A mower's deck is raised by swinging cranks, pushed by a bar at their upper ends. This part is the bearing housing in a crank's upper end.

- It sits in a 6 mm steel crank plate, at the middle of its own length. The plate's end has a 13 mm radius and is bored to suit.
- It holds two plastic flanged bushes for an 8 mm pin: 10 mm outside, 7.5 mm long with the flange, flange 15 x 1 mm, one from each end.
- The bar's two ears stand 20 mm apart inside and straddle it.
- The crank swings 52°, slowly.
- If the deck jams, one crank can take the actuator's full 1,500 N.
- No greasing; grass and water all round.
- 1,600 a year.

Two flanges take 2 mm of the 20 mm between the ears. I make the boss 17 mm long, which leaves 0.5 mm of play a side, so the joint can't bind.

Turned S235 bar welds cleanly to the crank. The outside is 16 mm, so that with broken edges the end faces still back the whole 15 mm flange. That also leaves a 3 mm wall, and the plate keeps nearly 5 mm round its hole.

Welding pulls a thin ring out of round, and plastic bushes take the shape of their seat. The 10 mm bore is therefore reamed after welding, in one pass, which also puts both bushes on one line.

The bushes bear on 8 × 15 = 120 mm² of pin, so a jam presses them with 12.5 MPa, low for filled nylon at this speed.

The model, in CadQuery:

```python
"""Tie boss."""

import cadquery as cq

PIN_D = 8
BOSS_L = 17
TIE_BOSS = 16

result = (
    cq.Workplane("XY")
    .circle(TIE_BOSS / 2)
    .circle((PIN_D + 2) / 2)
    .extrude(BOSS_L)
    .faces("<Z or >Z")
    .edges()
    .chamfer(0.4)
)
```
